A gripper's air hose and signal cable plug in beside a robot's wrist. Design the bracket that holds their two fittings.

Take the midpoint between two M6 threads in the wrist's flat top face as datum. The threads are 60 apart, and the wrist's edge runs parallel to them, 35 away. Both fittings must hang straight down outside that edge, with their centres 75 from the line of threads and 50 apart. Each has an M20×1.5 shank 20 long, a 27 mm hexagon below and a 30 mm nut, 10 high, above.

A snagged hose may pull with 200 N. The gripper's lines swing with every cycle, and people reach past here to couple them. Dusty hall; 12 a year.

Two fittings have to hang over an edge, and the face they hang from is already flat. A flat plate does it, with no bend: laser-cut S235, 100 × 130 × 4, painted.

The fittings' centres lie 40 mm beyond the wrist's edge. A 200 N pull there bends the plate with 8 N m, or 8,000 / (100 × 4² / 6) = 30 MPa, so 4 mm is ample. The 20 mm shank still reaches well through it and the nut.

The fitting holes are 20.5, and at 50 apart the nuts' corners stay 15 mm clear of each other. The 27 mm hexagon below reaches 16 from its centre, so it clears the wrist's edge. Two 6.6 holes take the M6 screws.

Corners are rounded to 10 mm, since hands pass here. A laser leaves edges sharp enough to cut a hand, so the outline is broken by 0.5 mm all round, on both faces, before the plate is painted.

The part in build123d (millimetres):

```python
"""Outlet plate. The origin is the middle of its underside, which lies on the wrist; the datum between the M6 threads is at (0, -50, 0), and +y points out over the wrist's edge."""

from build123d import *

CLEARANCE = {3: 3.4, 4: 4.5, 5: 5.5, 6: 6.6, 8: 9, 10: 11, 12: 13.5, 16: 17.5, 20: 22, 24: 26, 36: 39}  # ISO 273, medium
BULKHEAD_HOLE = 20.5
LID_CORNER = 10
EDGE_BREAK = 0.5  # chamfer on an edge that a hand meets
OUTLET = (100, 130)
OUTLET_THICK = 4
OUTLET_SCREWS, OUTLET_HOLES = [(x, -50) for x in (-30, 30)], [(x, 25) for x in (-25, 25)]


def rounds(d, centres=((0, 0),), on=Plane.XY, bore=0):
    with BuildSketch(on) as sketch:
        with Locations(*[centre[:2] for centre in centres]):
            Circle(d / 2)
            if bore:
                Circle(bore / 2, mode=Mode.SUBTRACT)
    return sketch.sketch


with BuildPart() as plate:
    with BuildSketch():
        RectangleRounded(*OUTLET, LID_CORNER)
        add([rounds(CLEARANCE[6], OUTLET_SCREWS), rounds(BULKHEAD_HOLE, OUTLET_HOLES)], mode=Mode.SUBTRACT)
    extrude(amount=OUTLET_THICK)
    # the outline on both faces; the holes' edges lie covered
    chamfer([edge for face in plate.faces().filter_by(Axis.Z) for edge in face.outer_wire().edges()], EDGE_BREAK)

result = plate.part
```
